Our robot carries a water disruptor above its wrist. The holder is split lengthwise, and this is the half that stays on the robot when the barrel is changed.

Datum: foot and centre of a MIL-STD-1913 rail, 21.2 mm wide, 9.5 mm high and 66 mm long, with cross slots at 10.01 mm pitch. A loose jaw grips its right flank, drawn by two M5 screws that cross the rail through slots 15 mm ahead of and behind the centre; your part holds the left flank and their threads. The screws lie 9.1 mm up, and the jaw's heel bears on your part 7 mm right of the centre, 19 to 23 mm up. The barrel, 46 mm across, runs along the rail with its axis 74 mm above the foot. Four M6 screws come from the right half, 28 mm ahead and behind, 42 and 104 mm up. A camera goes on top, on another such rail with two M4 screws 40 mm apart, its centre 11 mm left of the barrel's axis.

Barrel, camera and holder weigh 4 kg, of which the camera is about 0.7 kg, some 210 mm up; allow five times that. It must not creep along the rail. 50 a year, outdoors.

Since this half stays behind, it has to hold the rail by itself. Its foot reaches over the rail's top and hooks under the left flank, and the loose jaw closes the right. The two M5 screws lie in the rail's slots, so the clamp cannot creep even if they loosen a little. The lip under the left flank ends 8.1 mm from the centre, which clears the rail's 15.6 mm neck by 0.3 mm; at 7.8 mm it would touch the neck, with no play, and could keep the flanks from seating. The loose jaw's lip needs the same 8.1 mm, which I ask of its designer.

Five times 4 kg is 196 N. The camera lifts the common centre from 74 to about 98 mm, which makes 19.2 N m. The rail's flanks slope at 45 degrees, and the clamp pulls low on one and presses high on the other; that leaves a lever of 15 mm, so each flank pushes outward with about 1280 N. As the jaw turns about its heel, the two M5 screws feel about 1750 N together, still easy, since each clamps with some 6 kN. The body is 76 mm long, longer than the rail, to steady the barrel. I mill it from a 6061-T6 block and anodise it.

The bore stops 0.5 mm short of the centre plane, and with the same on the other half a 1 mm gap remains, so the M6 screws really pinch the barrel. The middle 40 mm is hollowed. That saves weight and leaves two separate lands, which hold a barrel straighter than one long bore. The top is flat and tapped for the camera's rail.

CAD program (OpenSCAD, mm):

```openscad
// Left tool clamp. x points ahead along the rail, y up and z to the right; the centre of the rail's foot lies at (58, 58, 0).

$fn = 96;

RAIL_PAD = 58;
TOOL_X = 58;
TOOL_Y = 132;
CLAMP_HALF = 38;
JAW_BACK = 17;
JAW_HEEL = 7;
JAW_TOP = 81;
RAIL_HEIGHT = 9.5;
RAIL_PITCH = 10.01;
SIDES = [1, -1];

bridge = RAIL_PAD + RAIL_HEIGHT + 3;
barrel = 46;
collar = 58;
gap = 0.5;  // from the clamp's middle plane to its face
eps = 0.01;

// Sketch (y, z), extruded along x from x0 to x1.
module along_x(x0, x1) {
    translate([x0, 0, 0])
        rotate([90, 0, 90])
            linear_extrude(x1 - x0)
                children();
}

module rounded_rect(x0, x1, y0, y1, r) {
    hull()
        for (x = [x0 + r, x1 - r], y = [y0 + r, y1 - r])
            translate([x, y])
                circle(r);
}

// A tapped blind hole below a seat, with its core hole; grip is the thickness that the screw clamps.
module tap(size, pitch, length, grip) {
    for (hole = [[size, length + 1.5 * pitch], [size - pitch, length + 3.2 * pitch]])
        translate([0, 0, -hole[1]])
            cylinder(d = hole[0], h = hole[1] - grip + eps);
}

// A jaw's section (y, depth), from the rail's top round its flank (MIL-STD-1913) to the jaw's back.
function rail_vee(top = RAIL_PAD + RAIL_HEIGHT) = [
    [top, 7.8], [top - 3, 10.8], [top - 3.2, 10.8],
    [top - 5.9, 8.1], [top - 8, 8.1], [top - 8, JAW_BACK]  // the lip clears the rail's neck by 0.3
];

// The rounded inner corner between the jaw's back and the slope that starts at y.
function back_fillet(y, r, turn, steps = 16) = [
    for (i = [0 : steps])
        let (a = turn * i / steps)
        [y - r * tan(turn / 2) + r * sin(a), JAW_BACK + r * (1 - cos(a))]
];

module section() {
    mirror([0, 1])
        polygon(concat(
            [[JAW_TOP, gap], [JAW_TOP, -JAW_HEEL], [bridge, -JAW_HEEL], [bridge, 7.8]],
            rail_vee(),
            back_fillet(86, 9, atan2(38 - JAW_BACK, 104 - 86)),
            [[104, 38], [TOOL_Y + 30, 38], [TOOL_Y + 40, 28], [TOOL_Y + 40, gap]]
        ));
}

// Half of the tool clamp, round the barrel.
module clamp_half() {
    difference() {
        union() {
            along_x(TOOL_X - CLAMP_HALF, TOOL_X + CLAMP_HALF)
                section();
            along_x(TOOL_X + CLAMP_HALF - 1, TOOL_X + CLAMP_HALF + 8)
                intersection() {
                    translate([TOOL_Y, 0])
                        circle(d = collar);
                    translate([0, -40])
                        square([2 * TOOL_Y, 40 - gap]);
                }
        }

        along_x(TOOL_X - CLAMP_HALF - 1, TOOL_X + CLAMP_HALF + 9)
            translate([TOOL_Y, 0])
                circle(d = barrel);

        // hollow between the two lands that grip the barrel
        for (hollow = [[TOOL_Y - 40, 18], [TOOL_Y - 26, 34]])
            translate([0, 0, -hollow[1]])
                linear_extrude(hollow[1])
                    rounded_rect(TOOL_X - 20, TOOL_X + 20, hollow[0], TOOL_Y + 29, 8.5);
    }
}

difference() {
    clamp_half();

    // jaw screws; they lie in slots of the rail
    for (s = SIDES)
        translate([TOOL_X + s * 1.5 * RAIL_PITCH, RAIL_PAD + RAIL_HEIGHT - 0.4, -17.8])
            cylinder(d = 5, h = 10 + eps);

    // clamp screws
    for (s = SIDES, y = [TOOL_Y + 30, TOOL_Y - 32])
        translate([TOOL_X + s * 28, y, 20])
            tap(6, 1, 35, 20.5);

    // camera rail's screws
    translate([TOOL_X, TOOL_Y + 40, -11])
        rotate([-90, 0, 0])
            for (s = SIDES)
                translate([s * 2 * RAIL_PITCH, 0, 2.5])
                    tap(4, 0.7, 8, 2.5);
}
```
